A robot's base has a service window, 134 mm square with corners of 60 mm radius, that must be shut against water and hydrogen peroxide vapour yet opened for maintenance. The flat face round the window is 169 mm wide at its narrowest.

From the window's centre, eight M5 threads lie on a grid of 76 mm, three by three without the middle one. A sponge gasket lies in between; stop rings round the screws hold the gap at 1.3 mm. Pressure inside can rise to 0.1 bar before a valve opens. The outside is wiped daily by gloved hands. One per robot, 200 robots a year.

Everything this part meets is flat, so it stays a flat plate: laser cut from 5052-H32 sheet, tumbled to take off the sharp edges, and painted.

It is 168 mm square, which just stays on the base's 169 mm face and covers at least 17 mm all round the window for the gasket. The corners have 4 mm radii.

The plate must not bow between its screws and let go of the gasket. With 0.1 bar inside, a 4 mm plate held along the screw lines, 152 mm apart, bulges by about 0.05 mm in the middle. The sponge is squeezed far more than that. Eight holes of 5.5 mm give the M5 screws some play, since nothing here needs locating.

CAD program (OpenSCAD, mm):

```openscad
// Base cover.

$fn = 96;

BASE_COVER = 168;
BASE_COVER_THICK = 4;
COVER_SCREW_PITCH = 76;
COVER_SCREWS = [for (i = [-1:1], k = [-1:1]) if (i != 0 || k != 0) [i, k] * COVER_SCREW_PITCH];
eps = 0.01;

module rounded(width, height, r) {
    offset(r)
        square([width - 2 * r, height - 2 * r], center = true);
}

// Holes that enter downward at the height z.
module drill(z, points, d, depth) {
    for (p = points)
        translate([p[0], p[1], z - depth - eps])
            cylinder(d = d, h = depth + 2 * eps);
}

difference() {
    linear_extrude(BASE_COVER_THICK)
        rounded(BASE_COVER, BASE_COVER, 4);
    drill(BASE_COVER_THICK, COVER_SCREWS, 5.5, BASE_COVER_THICK);
}
```
